Hot air from behind a heater's mirror must get out above its front opening, through a strip that the user sees.

- Datum: y back from the head's front corners, which are 268 mm apart; z from the strip's lower edge.
- An end plate lies under it at z 0 and a trim above it at z 30.
- The head's front is an arc of 375 mm radius. The strip follows it, 5 mm further back.
- The steel shell's inner walls run back at x ±134 to y 28, then turn inwards at 45 degrees. Each slanted wall has a 3.8 mm hole, 20 mm along the slant, at z 15, for a 2.9 mm tapping screw from outside. The shell is earthed but painted; a serrated washer under each screw's head bites through the paint.
- Free area 1,200 mm2 or more, no opening wider than 4 mm: live terminals stand behind.
- Must stay bright in hot air, and be earthed through its screws. 100,000 a year.

A painted strip could discolour here and would need its coat broken for the earth. Bright 430 stainless, 0.5 mm thick, needs no coating. A die pierces it and bends the legs, and rolls give the bow.

The opening carries 43 upright slots, 10 x 3 mm, with a 2.5 mm hole above each. Together that is 43 x 33 = 1,420 mm2, and nothing is wider than 3 mm. At 5.5 mm pitch the webs between slots are 2.5 mm, five times the thickness, so they survive piercing and rolling.

The ends wrap round the corners, follow the side walls and lie 28 mm along the slanted ones, so the screws sit out of sight behind. Half a millimetre is too thin for a tapping screw to hold, so each leg has a drawn collar of 2.3 mm bore, 0.6 mm high. The screw cuts its own thread there, which also makes the earth contact with the strip. It has clearance in the shell's 3.8 mm hole, so the contact with the shell is made by the serrated washer under its head, which must not be left out.

The part in FreeCAD (millimetres):

```python
"""Vent strip."""

import FreeCAD as App
import Part
from FreeCAD import Vector
from math import cos, degrees, radians, sin, tan

SIDES = (-1, 1)
COLLAR_H, SHEET_PILOT = 0.6, 2.3  # drawn collars, and their bore for an ST2.9 screw
HALF = 134
BOW_R = 375
BOW_ANGLE = 19.5
KNEE_Y = 28
LEG = 28
LEG_SCREW = 20
BRIGHT = 0.5
GUARD_HIGH = 478
TRIM_H = 16
ROOF_Z = 431.5
VENT_Z = ROOF_Z + BRIGHT
VENT_H = GUARD_HIGH - TRIM_H - VENT_Z
VENT_BACK = 5
VENT_PITCH = 5.5
VENT_COUNT = 43
PANEL_CORNER = 4


def outline(points):
    """A closed section; a third number in a point is the radius of its corner."""
    first = Vector(*points[0][:2])
    last = first
    edges = []
    for i in range(1, len(points)):
        corner = Vector(*points[i][:2])
        if len(points[i]) == 2:
            edges.append(Part.LineSegment(last, corner).toShape())
            last = corner
            continue
        radius = points[i][2]
        back = (Vector(*points[i - 1][:2]) - corner).normalize()
        ahead = (Vector(*points[(i + 1) % len(points)][:2]) - corner).normalize()
        half = back.getAngle(ahead) / 2
        start = corner + back * (radius / tan(half))
        middle = corner + (back + ahead).normalize() * (radius / sin(half) - radius)
        end = corner + ahead * (radius / tan(half))
        edges.append(Part.LineSegment(last, start).toShape())
        edges.append(Part.Arc(start, middle, end).toShape())
        last = end
    edges.append(Part.LineSegment(last, first).toShape())
    return Part.Face(Part.Wire(edges))


def inset(points, depth):
    """The same line, moved to its left; radii stay concentric."""
    ways = [(Vector(*b[:2]) - Vector(*a[:2])).normalize() for a, b in zip(points, points[1:])]
    moved = []
    for point, before, after in zip(points, ways[:1] + ways, ways + ways[-1:]):
        shift = Vector(0, 0, 1).cross(before + after) * (depth / (1 + before.dot(after)))
        turn = 1 if before.cross(after).z > 0 else -1
        moved.append((point[0] + shift.x, point[1] + shift.y, *(r - turn * depth for r in point[2:])))
    return moved


def mirrored(points):
    return [(-p[0], *p[1:]) for p in points[::-1]]


APEX_Y = -HALF * tan(radians(BOW_ANGLE))
BOW_Y = APEX_Y + BOW_R / cos(radians(BOW_ANGLE))  # centre of the bowed front
KNEE = (HALF, KNEE_Y, 3)


def on_slant(distance):
    return HALF - distance * cos(radians(45)), KNEE_Y + distance * sin(radians(45))


# A bowed front. Its legs are screwed inside the shell
side_line = [(HALF, VENT_BACK, PANEL_CORNER), KNEE, on_slant(LEG)]
front_line = [*mirrored(side_line), (0, APEX_Y + VENT_BACK, BOW_R), *side_line]
vent = outline(front_line + inset(front_line, BRIGHT)[::-1]).extrude(Vector(0, 0, VENT_H))

# Drawn collars, from the face where the screws go in
screw_x, screw_y = on_slant(LEG_SCREW)
collar_depth = BRIGHT + COLLAR_H
for side in SIDES:
    screw = Vector(side * screw_x, screw_y, VENT_H / 2)
    inward = Vector(-side, -1, 0).normalize()
    collar = Part.makeCylinder(
        (SHEET_PILOT + BRIGHT) / 2, BRIGHT / 2 + COLLAR_H, screw + inward * (BRIGHT / 2), inward
    )
    pilot = Part.makeCylinder(SHEET_PILOT / 2, 3 * collar_depth, screw - inward * collar_depth, inward)
    vent = vent.fuse(collar).cut(pilot)

# A slot and a round hole at each pitch along the bow
bow_centre = Vector(0, BOW_Y + VENT_BACK, 0)
y = bow_centre.y - BOW_R - 2
slot = Part.Face(Part.Wire([
    Part.LineSegment(Vector(1.5, y, 12.5), Vector(1.5, y, 19.5)).toShape(),
    Part.Arc(Vector(1.5, y, 19.5), Vector(0, y, 21), Vector(-1.5, y, 19.5)).toShape(),
    Part.LineSegment(Vector(-1.5, y, 19.5), Vector(-1.5, y, 12.5)).toShape(),
    Part.Arc(Vector(-1.5, y, 12.5), Vector(0, y, 11), Vector(1.5, y, 12.5)).toShape(),
])).extrude(Vector(0, 4, 0))
hole = Part.makeCylinder(1.25, 4, Vector(0, y, 25), Vector(0, 1, 0))
turn = degrees(VENT_PITCH / BOW_R)
openings = [
    opening.rotated(bow_centre, Vector(0, 0, 1), turn * (i - VENT_COUNT // 2))
    for i in range(VENT_COUNT)
    for opening in (slot, hole)
]

result = vent.cut(openings)
Part.show(result)
```
